An overload clutch in a rover's drive slips between an acetal gear and two steel faces, one on each side of it. The gear is 6 mm thick and has six 5 mm holes on a 10.25 mm radius; each takes one of these pieces, which rubs on both faces. A spring presses the stack with 125 N, and the clutch should slip at about 0.9 N m. It runs dry and gets hot when it slips. The spring-loaded face can follow 2 mm of wear, after which the pieces are replaced. Sixty are needed a year.

The slip torque fixes the friction needed: 0.9 / (2 × 125 × 0.01025) = 0.35. Cotton-phenolic rod gives about that against dry steel and chars instead of melting, which acetal rubbing directly on the faces would not do.

Each peg is 8 mm long, so it stands 1 mm out of the gear on both sides. That uses the full 2 mm of wear the clutch can follow and keeps the gear itself off the steel. Wear slackens the spring, though. Its nut presses it from 13.3 mm to 10 mm for the 125 N, so 2 mm of wear would leave 125 × 1.3 / 3.3 = 49 N, and the clutch would slip at 0.35 N m. The nut must be taken up as the pegs wear, to bring the spring back to 10 mm.

The six share the 125 N, about 21 N each. On the smaller end face, 4.5 mm across, that is 1.3 MPa.

The peg is turned to 5.08 mm for a press fit in the 5 mm hole, and a 0.3 mm taper at one end starts it. Then it is parted off; nothing else is needed.

The model, in CadQuery:

```python
"""Friction peg."""

import cadquery as cq

SPUR_W = 6
PEG_D = 5
PEG_PROUD = 1


def shaft(steps):
    """The sketch of a solid of revolution from its outside, as (diameter, height) pairs."""
    return [(0, steps[0][1]), *((d / 2, z) for d, z in steps), (0, steps[-1][1])]


PEG_L, PEG_GRIP = SPUR_W + 2 * PEG_PROUD, 0.08
FRICTION_PEG = [(PEG_D - 0.5, 0), (PEG_D + PEG_GRIP, 0.3), (PEG_D + PEG_GRIP, PEG_L)]

peg = cq.Workplane("XZ").polyline(shaft(FRICTION_PEG)).close().revolve(360, (0, 0), (0, 1))

result = peg
```
